This part closes the underside of a welded steel nose that carries a machine's steered front wheel. Measured from the vertical steering axis, the nose has a cross plate 230 mm ahead and another 238 mm behind; two 8 mm side plates run between them, 200 mm apart inside, and a 12 mm deck lies 155 mm above their lower edges. A cable window 66 mm wide in the middle of the rear cross plate begins 5 mm below those edges. A hub with a 180 mm flange must pass up through the part along the steering axis, and the top of the turning fork is only 15 mm below the side plates' edges. The wheel pushes up with 9.1 kN on that axis and sideways with 2.7 kN at the soil, 855 mm below the side plates' edges, which twists the nose. Mud and water reach it from below. Yearly need: 12.

Without a floor the nose is an open channel, and a side load on the wheel would twist it easily. A flat plate makes it a closed box. At 12 a year that is a laser-cut S355 blank, 236 × 468 mm.

The fork sets the thickness: 8 mm leaves 7 mm above the turning plate. The floor stands 10 mm outside each side plate, so the long welds lie on top of these ledges and the underside stays flat.

The wheel's bending puts 9.1 kN × 238 / 165 = 13 kN into the floor at its rear weld, about 10 MPa on the 170 mm of width beside the cable window. The 186 mm hole passes the hub's flange with 3 mm all round. It leaves 25 mm of plate on each side, the narrowest place, where the wheel's bending is still small. The side load's twist is not: 2.7 kN × 0.93 m = 2.5 kN m, taken about the middle of the box, sends 2.5 / (2 × 0.165) = 7.6 kN crosswise through the floor. Half of the side load itself, 1.35 kN, runs the same way: 9.0 kN in all, 4.5 kN through each strip. Were a strip only 25 mm wide all the 93 mm from the axis to the hole's rear edge, and held at both ends, it would be bent with 4.5 × 93 / 2 = 209 N m, about 250 MPa; S355 yields at 355 MPa. The strips widen and the side plates stiffen them, so the true stress is lower.

The part in CadQuery (millimetres):

```python
"""Nose floor. Closes the nose underneath, and leads the side plates' load into the rear cross plate. The steering axis is z, and -y is ahead."""

import cadquery as cq

HEAVY = 12
LIGHT = 8
BACKBONE_Y = 250
NOSE_Y = -230
NOSE_HALF = 100
HUB_FLANGE_D = 180

floor = (
    cq.Workplane("XY")
    .moveTo(-(NOSE_HALF + 18), NOSE_Y)
    .lineTo(NOSE_HALF + 18, NOSE_Y)
    .lineTo(NOSE_HALF + 18, BACKBONE_Y - HEAVY)
    .lineTo(-(NOSE_HALF + 18), BACKBONE_Y - HEAVY)
    .close()
    .moveTo(0, 0)
    .circle(HUB_FLANGE_D / 2 + 3)
    .extrude(LIGHT)
)

result = floor
```
